- Frame that joins a hydraulic cylinder to the crank it turns, in a knee brace. Datum: knee axis = Z, back face z 0, X up, Y forward.
- Crankshaft: needle bearing 26 × 12 mm on the axis, under webs at z 13.5–30.5. A bearing bridge seats at z 31: M5 at (30, −3.5), (38, −13); 4 mm dowels at (28.5, −17), (42, −3).
- Crank: hub radius 12, eye radius 7.5 at 16 mm, 34° ahead of X when straight. It must stop at 0 and 120° of bend.
- Crosshead: 16 wide, 17 high, centred on y 11, z 22; sweeps x 38–93.
- Cylinder foot: z 8, x 132–204. On y −6.5, M5 at x 140, 168, 198 and dowels at x 149, 184. Its lug takes an M4 at x 132, y 2.8, z 40.
- Under the cylinder's lower end: gland's head, 27 mm across, x 129–132, round the 8 mm rod; two pressure sensors, 11 mm across flats at x 124–132 and 8 mm round at x 114–124, at y −7.5, z 30 and y −18, z 14.5. A 3 mm sensor cable is tied at x 78, y −5, z 32.5.
- Thigh cuff: M5 at x 70, 252, y ±9.
- Force along y 11, z 22: 3,500 N; peak 3,960 N.
- Cover leaves y ±24 at the knee, and z 35 from x 61 to 112, rising to z 45 at x 116. Its M3 screws come from behind: through the base at (86, −19), (103, 19), (234, 19), and into a thread in it at (234, −19). 150 yearly.

The cylinder's force closes through this piece, so it must be stiff and its seats true to each other. I mill it from 7075 plate. Bearing seat, crosshead guide, dowel holes and the face for the cylinder's lug come from one set-up.

The base is 8 mm thick. Alone it would carry 3,500 N with an offset of 18 mm, from z 22 to its middle at z 4: 63 N m of bending. So the guide's rear wall runs on as a rib and rises into a horn that is screwed to the lug at z 40. That is 18 mm on the rod's other side, and the force can pass both above and below it.

The guide's walls leave 0.05 mm a side. Two faces beside the crank match its flanks at 0 and 120°, so it lands flat on them. A post to z 31 carries the bearing bridge. Windows through the base and pockets from behind take out mass.

The part in build123d (millimetres):

```python
"""Chassis."""

import math
from build123d import *

FLEXION = 120
COVER_SCREWS = [(86, -19), (103, 19), (234, 19)]
BACK_SCREW = (234, -19)
LEAD_D = 3
AXIS_Y, AXIS_Z = 11, 22  # the cylinder's line
CRANK_STRAIGHT = 34
HUB_R, EYE_R, EYE_X = 12, 7.5, 16  # the crank's webs: their flanks meet the stops, and stand proud of the connecting rod's eye
FORK_H = 17
NEEDLE_BORE = 20
NEEDLE_OD = 26
NEEDLE_W = 12
NEEDLE_SUNK = 0.2
NEEDLE_LIP = 20.6
CHEEK_Z, THRUST_RING, END_PLAY = 31, (NEEDLE_BORE, 28, 0.5), 0.05
CROSSHEAD_W = 16
GUIDE_PLAY = 0.05
STOP_R, STOP_TAIL = 15.5, 225  # the stops' inner radius; the angle at which the flexion stop ends
FLANK = math.degrees(math.asin((HUB_R - EYE_R) / EYE_X))
EASE = 0.5  # the lead-in chamfer at the guide's mouth
CHASSIS_R, CHASSIS_END, CHASSIS_CORNER, BASE_T, RIB_Z, CORNER_R = 22.5, 260, 5, 8, 29, 6.5
POST_X, RIB_Y, RIB_END, WALL_X, GUIDE_MOUTH = (24, 48), -3.5, 127.5, (37, 96), (58, 94)
HORN_X, HORN_Y, HORN_Z = (105.5, 112, 118), (-0.8, 6.5), (36, 44)  # the rib ends in a horn between sensor and rod: where it begins, its slope's foot and top; its sides; its nose
HORN_BLEND = 9
BAY_R = 4.25
TIE_AT = (2.8, 40)
LEAD_LUG_X, LEAD_LUG, LEAD_LUG_Z, LEAD_EYE = 78, (7, 2.5), 34, 3.3  # the sensor cable is tied behind this lug on the rib, out of the crosshead's way: its length and thickness, top and hole
WINDOWS = [(102, -10, 48, 10), (90, 9.5, 24, 10), (118, 12, 22, 9.5), (170, 9, 56, 17), (170, -22, 52, 16), (226, 0, 36, 26)]  # X, Y, length, width; the barrel bridges the two under it
POCKETS, WINDOW_R = [((39.5, 0, 41, 37), 5), ((36, -11, 16, 15), 15)], 4.5  # in the back, under the guide and the post: as the windows, and depth
CHEEK_SCREWS, CHEEK_DOWELS = [(30, -3.5), (38, -13)], [(28.5, -17), (42, -3)]
BARREL_X = 132
MOUNT_Y, BARREL_SCREWS, BARREL_DOWELS = -6.5, (8, 36, 66), (17, 52)  # from the barrel's lower end
SENSOR_HEX = 8
PADS = (70, 252)
ANCHOR_Y = 9
PITCH = {2.5: 0.45, 3: 0.5, 4: 0.7, 5: 0.8, 6: 1}
CLEARANCE = {2.5: 2.7, 3: 3.4, 4: 4.5, 5: 5.5, 6: 6.6}
SUNK_HEAD = 2.24
DRILL_POINT, LEAD_IN = 140, 60  # included angles
PRESS, SLIP = -0.02, 0.03  # on reamed and bored holes
UP = (Align.CENTER, Align.CENTER, Align.MIN)


def drilled(d, depth):
    return [("drill", d, depth)]


def tapped(d, depth, pitch=None):
    pitch = pitch or PITCH[d]
    return [("drill", round(d - pitch, 2), round(depth + 2.5 * pitch, 1)), ("sink", d + 0.4, 0), ("tap", d, depth, pitch)]


def reamed(d, depth):
    return [("drill", round(d - 0.2, 1), depth + 1), ("sink", round(d + 0.6, 1), 0), ("ream", d, depth)]


def countersunk(d, depth):
    return [("drill", CLEARANCE[d], depth), ("sink", round(SUNK_HEAD * d, 2), 0)]


def seated(d, depth):
    """A bored seat with a flat floor and a lead-in."""
    return [("seat", d, depth), ("sink", round(d + 0.8, 1), 0)]


def hole(at, along, cuts):
    with BuildPart() as room:
        with BuildSketch(Plane.XZ):
            for kind, d, depth, *_ in cuts:
                r = d / 2
                if kind == "sink":
                    Polygon((0, 0), (r, 0), (0, r), align=None)
                else:
                    point = r / math.tan(math.radians({"drill": DRILL_POINT, "lead": LEAD_IN}.get(kind, 180) / 2))
                    Polygon((0, 0), (r, 0), (r, depth), (0, depth + point), align=None)
        revolve(axis=Axis.Z)
    return room.part.moved(Plane(at, z_dir=along).location)


def rooms(holes):
    return [hole(*h) for h in holes]


def polar(r, angle):
    return r * math.cos(math.radians(angle)), r * math.sin(math.radians(angle))


def rounded(corners):
    """A flat face from corners (x, y, radius)."""
    edges, ends = [], []
    for before, (x, y, r), after in zip(corners[-1:] + corners, corners, corners[1:] + corners[:1]):
        p = Vector(x, y)
        a, b = (Vector(*before[:2]) - p).normalized(), (Vector(*after[:2]) - p).normalized()
        half = math.radians(a.get_angle(b)) / 2
        ends.append((p + a * (r / math.tan(half)), p + b * (r / math.tan(half))))
        if r:
            edges.append(Edge.make_three_point_arc(ends[-1][0], p + (a + b).normalized() * (r / math.sin(half) - r), ends[-1][1]))
    edges += [Edge.make_line(p[1], q[0]) for p, q in zip(ends, ends[1:] + ends[:1]) if (p[1] - q[0]).length > 1e-6]
    face = Face(Wire(edges))
    return face if face.normal_at().Z > 0 else -face


GUIDE_Y = (AXIS_Y - CROSSHEAD_W / 2 - GUIDE_PLAY, AXIS_Y + CROSSHEAD_W / 2 + GUIDE_PLAY)
WEB_Z = (AXIS_Z - FORK_H / 2, AXIS_Z + FORK_H / 2)
BOSS_Z = WEB_Z[0] - THRUST_RING[2] - END_PLAY
CHASSIS_BACK_HOLES = (
    [((x, y, 0), (0, 0, 1), tapped(5, BASE_T + 2)) for x in PADS for y in (-ANCHOR_Y, ANCHOR_Y)]
    + [((BARREL_X + x, MOUNT_Y, 0), (0, 0, 1), countersunk(5, BASE_T + 1)) for x in BARREL_SCREWS]
    + [((x, y, 0), (0, 0, 1), drilled(CLEARANCE[3], BASE_T + 1)) for x, y in COVER_SCREWS]
    + [((*BACK_SCREW, 0), (0, 0, 1), tapped(3, BASE_T + 1))])
CHASSIS_TOP_HOLES = (
    [((0, 0, BOSS_Z), (0, 0, -1), seated(NEEDLE_OD + PRESS, NEEDLE_W + NEEDLE_SUNK))]
    + [((x, y, CHEEK_Z), (0, 0, -1), tapped(5, 10)) for x, y in CHEEK_SCREWS]
    + [((x, y, CHEEK_Z), (0, 0, -1), reamed(4 + PRESS, 8.5)) for x, y in CHEEK_DOWELS]
    + [((BARREL_X + x, MOUNT_Y, BASE_T), (0, 0, -1), reamed(4 + SLIP, BASE_T + 0.5)) for x in BARREL_DOWELS])
HORN_HOLE = [((BARREL_X, *TIE_AT), (-1, 0, 0), tapped(4, 11.2))]
LEAD_LUG_HOLE = [((LEAD_LUG_X, RIB_Y, LEAD_LUG_Z - LEAD_D), (0, 1, 0), drilled(LEAD_EYE, LEAD_LUG[1] + 0.5))]


def round_ended(end, corner):
    r = CHASSIS_R
    return rounded([(-r, -r, r), (end, -r, corner), (end, r, corner), (-r, r, r)])


def flank_point(bent, side, r):
    """Where a flank of the crank lies at a radius from the axis, with the knee so far bent."""
    return polar(r, CRANK_STRAIGHT + bent + side * (90 - FLANK - math.degrees(math.acos(HUB_R / r))))


def flexion_stop():
    corners = [flank_point(FLEXION, 1, 12), flank_point(FLEXION, 1, 40), polar(40, STOP_TAIL), polar(12, STOP_TAIL)]
    with BuildSketch() as block:
        Circle(CHASSIS_R)
        Circle(STOP_R, mode=Mode.SUBTRACT)
        Polygon(*corners, align=None, mode=Mode.INTERSECT)
    return block.face()


def chassis_levels():
    """The chassis' raised outlines, each with the height of its top."""
    r, (x0, x1), (rear, front) = CHASSIS_R, POST_X, GUIDE_Y
    (start, _, _), (back, side) = HORN_X, HORN_Y
    horn = [(start, RIB_Y, 0), (BARREL_X - SENSOR_HEX - 1, back, 0), (BARREL_X, back, 0), (BARREL_X, side, 0), (start + 1, side, 0)]
    rib_side = [(x1, -r, 0), (x1, RIB_Y, CORNER_R), *horn, (start - 2.5, rear, CORNER_R)]
    tip = flank_point(0, -1, math.hypot(HUB_R, EYE_X * math.cos(math.radians(FLANK))))
    extension_stop = [(WALL_X[0], rear, 0), (x0 + 4, tip[1], CORNER_R), (*tip, 0), (*flank_point(0, -1, STOP_R), 0)]
    boss_corner = (x0, rear + (tip[1] - rear) * (WALL_X[0] - x0) / (WALL_X[0] - x0 - 4), CORNER_R)
    return [
        (rounded([(-r, -r, r), (x1, -r, 0), (x1, rear, 0), (WALL_X[0], rear, 0), boss_corner, (x0, r, 0), (-r, r, r)]), BOSS_Z),
        (rounded([(x0, -r, 0), *rib_side, *extension_stop]), RIB_Z),
        (rounded([(WALL_X[0], front, 1), (WALL_X[1], front, 1), (WALL_X[1], r, 0), (WALL_X[0], r, 0)]), RIB_Z),
        (rounded([(x0, -r, 0), (x1, -r, 0), (x1, rear, 0), *extension_stop]), CHEEK_Z),
        (flexion_stop(), CHEEK_Z),
        (rounded(horn), HORN_Z[1]),
        (rounded([(LEAD_LUG_X + u * LEAD_LUG[0] / 2, RIB_Y + v * LEAD_LUG[1], 1) for u, v in ((-1, 0), (1, 0), (1, 1), (-1, 1))]), LEAD_LUG_Z),
    ]


def horn_cuts():
    """Seen from the side: the slope under the cover's step, and the bay for the gland's head."""
    (start, foot, top), (nose, high), over = HORN_X, HORN_Z, 6
    slope = rounded([(start - over, RIB_Z, 0), (foot, RIB_Z, HORN_BLEND), (top + (top - foot) * over / (high - RIB_Z), high + over, 0), (start - over, high + over, 0)])
    bay = rounded([(RIB_END, BASE_T, BAY_R), (BARREL_X + over, BASE_T, 0), (BARREL_X + over, nose, 0), (RIB_END, nose, BAY_R)])
    return [face.moved(Plane.XZ.location) for face in (slope, bay)]


def window(x, y, length, width):
    return rounded([(x + u * length / 2, y + v * width / 2, WINDOW_R) for u, v in ((-1, -1), (1, -1), (1, 1), (-1, 1))])


def guide_mouth(grow):
    """The top of the guide, where the crosshead is let in."""
    with BuildSketch() as mouth:
        with Locations((sum(GUIDE_MOUTH) / 2, AXIS_Y)):
            SlotCenterToCenter(GUIDE_MOUTH[1] - GUIDE_MOUTH[0], GUIDE_Y[1] - GUIDE_Y[0] + 2 * grow)
    return mouth.face().moved(Pos(0, 0, RIB_Z + grow - EASE))


with BuildPart() as chassis:
    extrude(round_ended(CHASSIS_END, CHASSIS_CORNER), amount=BASE_T)
    for outline, top in chassis_levels():
        extrude(outline, amount=top)
    extrude(horn_cuts(), amount=CHASSIS_R, both=True, mode=Mode.SUBTRACT)
    extrude(guide_mouth(-EASE), amount=3 * EASE, taper=-45, mode=Mode.SUBTRACT)
    for size in WINDOWS:
        extrude(window(*size), amount=BASE_T, mode=Mode.SUBTRACT)
    for size, depth in POCKETS:
        extrude(window(*size), amount=depth, mode=Mode.SUBTRACT)
    Cylinder(NEEDLE_LIP / 2, BOSS_Z, align=UP, mode=Mode.SUBTRACT)
    add(rooms(CHASSIS_BACK_HOLES + CHASSIS_TOP_HOLES + HORN_HOLE + LEAD_LUG_HOLE), mode=Mode.SUBTRACT)

result = chassis.part
```
